A fixed tube leads the cables up through the turning waist of a robot and keeps gear grease away from them. Heights are from the base's mounting face.

- Lower end: held in the reducer's fixed output. That has a 60 mm bore from 245 to 285 mm and, below it, a 65 mm counterbore down to 239 mm. The base's floor lies under it at 238 mm and must not be loaded.
- Around it: a gear with a 64 mm bore turns freely.
- Upper end: a 60 mm shaft seal, from 432 to 440 mm, turns round the tube at up to 84°/s. It is pushed on from above.
- Inside: a plastic liner, pressed in from the top over 28 mm at 53 mm diameter. Below that its sleeve is 51.4 mm across, and its 70 mm flange rests on the tube's end.
- Grease outside, cables inside.
- 200 are needed yearly.

The tube has three jobs along its length, so it is turned in steps from C45 tube.

At the bottom a 64.5 mm collar seats in the reducer's counterbore and fixes the height. It ends 0.5 mm above the base's floor, so the base keeps it from dropping out without bearing on it. Above the collar the outside is 60.06 mm, a press fit over the 40 mm of reducer bore.

From there up it is 59.9 mm. This slides through the bore during pressing, clears the turning gear by 2 mm all round, and forms the seal's land. The tube ends at 447 mm, 7 mm above the seal. Its top has a slim lead-in, 1.9 mm deep and 3.3 mm long, so the lip rides up without folding.

The bore is 52 mm, which passes the liner's sleeve. Its top 30 mm is opened to 53 mm as the liner's press seat.

CAD program (build123d, mm):

```python
"""Cable tube. z = 0 is the base's floor under it, 238 mm above the base's mounting face; z points up."""

from dataclasses import dataclass
from build123d import *

LEAD_IN = 0.8
SEAL_LEAD = (1.9, 3.3)  # depth and length of the 30 degree lead-in that a shaft seal's lip rides up, DIN 3760
DOWN = (Align.CENTER, Align.CENTER, Align.MAX)
CENTRE = [(0, 0)]


def top(x, y, z):
    """A face that looks up; its z points out of the metal."""
    return Plane((x, y, z), (1, 0, 0), (0, 0, 1))


def sink(on, points, d, depth, above=0):
    with Locations(*[Location(on) * Pos(x, y, above) for x, y in points]):
        Cylinder(d / 2, depth + above, align=DOWN, mode=Mode.SUBTRACT)


@dataclass
class LeadIn:
    """The chamfer at the mouth of a bore."""
    on: Plane
    d: float
    lead: float = LEAD_IN

    def cut(self):
        with Locations(self.on):
            Cone(self.d / 2 - 1, self.d / 2 + self.lead, self.lead + 1, align=DOWN, mode=Mode.SUBTRACT)


@dataclass
class Bored:
    """An H7 seat with a lead-in, opened from a hole of `rough`; its floor is the shoulder."""
    on: Plane
    d: float
    depth: float
    rough: float = 0
    lead: float = LEAD_IN
    near: float = 0  # depth of the near wall, where the far one was roughed from its own side

    def cut(self):
        sink(self.on, CENTRE, self.d, self.depth)
        if self.lead:
            LeadIn(self.on, self.d, self.lead).cut()


def spun(*points):
    """The solid of a half section (r, z) about Z; a third figure is that corner's radius."""
    with BuildPart() as solid:
        with BuildSketch(Plane.XZ) as half:
            Polygon(*[point[:2] for point in points], align=None)
            for r, z, radius in [point for point in points if len(point) == 3]:
                fillet(half.vertices().sort_by_distance((r, z, 0))[0], radius)
        revolve(axis=Axis.Z)
    return solid.part


def rings(*steps, bore=0):
    """A stepped round from (diameter, z from, z to), listed from the lowest up."""
    outside = [(d / 2, z) for d, z0, z1 in steps for z in (z0, z1)]
    return spun((bore / 2, steps[0][1]), *outside, (bore / 2, steps[-1][2]))


TUBE_OD, TUBE_ID, TUBE_COLLAR = 60, 52, 65


def ends_of(part):
    """The outer edges at both ends of a round piece."""
    circles = part.edges().filter_by(GeomType.CIRCLE).group_by(Axis.Z)
    return [circles[k].sort_by(SortBy.RADIUS)[-1] for k in (0, -1)]


def seal_lead(on, d):
    """The lead-in of a seal's land; `on` is the shoulder or end that the lip comes from."""
    deep, long = SEAL_LEAD
    with Locations(on):
        add(spun((d / 2 - deep, 0), (d / 2 + deep, -2 * long), (d / 2 + deep, 0)), mode=Mode.SUBTRACT)


TUBE_SUNK, TUBE_PLAY = 6, 0.5  # its collar seats in the reducer's counterbore; the base keeps it there without bearing on it
TUBE_STEPS = [(TUBE_COLLAR - 0.5, TUBE_PLAY, TUBE_SUNK + 1), (TUBE_OD + 0.06, TUBE_SUNK + 1, 53), (TUBE_OD - 0.1, 53, 209)]  # collar, press seat, seal land
LINER_SEAT = Bored(top(0, 0, TUBE_STEPS[-1][2]), TUBE_ID + 1, 30)

with BuildPart() as tube:
    add(rings(*TUBE_STEPS, bore=TUBE_ID))
    chamfer(ends_of(tube)[0], LEAD_IN)
    seal_lead(LINER_SEAT.on, TUBE_STEPS[-1][0])
    LINER_SEAT.cut()

result = tube.part
```
